- Holds a 57 mm, 0.68 kg motor upright, shaft down, over the base plate of a shaker, and lets it slide to tension a round belt.
- Datum: base plate's top and the motor axis with the belt slackest; y points rearward, away from the driven pulley.
- Motor face 40 mm up; pilot 25 mm in diameter and 2 mm deep; four M4 threads on a 38 mm circle, at 45° to the axes.
- The motor's 40 mm pulley hangs below, down to 13 mm above the base. Its belt leaves forward, 28 mm up.
- M5 threads in the base at (±62,-19) and (±62,3).
- Travel: 8 mm rearward.
- Rear cover's inner face: y = 25 at the base, leaning back to y = 40 at motor-face height. A fan begins at x = 78. The driven pulley's rim is at y = -72 and its axis at y = -164. The belt is 4 mm thick and runs at 180 mm diameter on it, at 36 mm on the motor's pulley.
- Belt drive force about 6 N; dry room air; 1,500 a year.

The motor has to stand above its own pulley, with the belt free to leave forward. A hat-shaped bracket does that: a top at 40 mm, two legs and two feet, open at front and rear. The legs are 92 mm apart inside, which leaves 26 mm on each side of the pulley. The belt needs most of that, as it widens toward the larger driven pulley: at the legs' front edges it reaches 40 mm from the middle, which leaves 6 mm.

Forces are small, so 2 mm galvanised sheet, laser cut and bent four times, is enough and needs no further coating. A 25.3 mm hole centres the motor on its pilot.

The feet have four slots, 6.6 mm wide with 8 mm between end centres. They are placed so that the screws start at the rear ends and all the travel is rearward.

The leaning rear cover limits the feet. The top reaches 21 mm behind the axis, but feet that long would stand at 29 mm after the full travel and hit the cover at 25 mm. They stop at 13 mm, so they end at 21 mm, and the legs' rear edges slope up to the longer top.

The model, in CadQuery:

```python
"""Motor bracket."""

import cadquery as cq

SIDES = (-1, 1)  # left, right
CLEAR = {3: 3.4, 4: 4.5, 5: 5.5, 6: 6.6}
LOOSE = {4: 5.2, 5: 6.6}  # clearance holes across bends
FOOT_H = 20
BASE_T = 8
BASE_Z = FOOT_H + BASE_T
WEB_Z = 51
WEB_T = 10
BELT_Z = WEB_Z + WEB_T / 2
MOTOR_Z = BELT_Z + 12
MOTOR_PCD = 38
MOUNT_T = 2
MOUNT_HOLES, TAKE_UP = [(s * 62, y) for s in SIDES for y in (-19, 3)], 8  # the motor slides back to tension the belt


def both_sides(half):
    return [*half, *((-x, y) for x, y in reversed(half))]


def bends(*corners):
    """Picks the edges at these (x, z) corners, left and right."""
    return lambda e: any(
        abs(abs(e.Center().x) - x) < 0.01 and abs(e.Center().z - z) < 0.01 for x, z in corners
    )


h = MOTOR_Z - BASE_Z - MOUNT_T
under = both_sides([(-72, 0), (-46, 0), (-46, h)])
over = both_sides([(-72, MOUNT_T), (-46 - MOUNT_T, MOUNT_T), (-46 - MOUNT_T, h + MOUNT_T)])

bracket = (
    cq.Workplane("XZ")
    .polyline([*under, *reversed(over)])
    .close()
    .extrude(40, both=True)
)
bracket = bracket.edges("|Y").filter(bends((46, h), (46 + MOUNT_T, MOUNT_T))).fillet(MOUNT_T)
bracket = bracket.edges("|Y").filter(bends((46, 0), (46 + MOUNT_T, h + MOUNT_T))).fillet(2 * MOUNT_T)

# the feet stay clear of the rear cover
side = (
    cq.Workplane("YZ")
    .polyline([(-37, 0), (13, 0), (13, 12), (21, h - 10), (21, h + MOUNT_T), (-37, h + MOUNT_T)])
    .close()
    .extrude(72, both=True)
)
bracket = bracket.intersect(side)

slots = (
    cq.Workplane("XY")
    .pushPoints([(x, y - TAKE_UP / 2) for x, y in MOUNT_HOLES])
    .slot2D(TAKE_UP + LOOSE[5], LOOSE[5], 90)
    .extrude(MOUNT_T)
)
pilot = cq.Workplane("XY", origin=(0, 0, h)).circle(25.3 / 2).extrude(4, both=True)
motor_screws = (
    cq.Workplane("XY", origin=(0, 0, h))
    .polarArray(MOTOR_PCD / 2, 45, 360, 4)
    .circle(CLEAR[4] / 2)
    .extrude(4, both=True)
)

result = bracket.cut(slots).cut(pilot).cut(motor_screws)
```
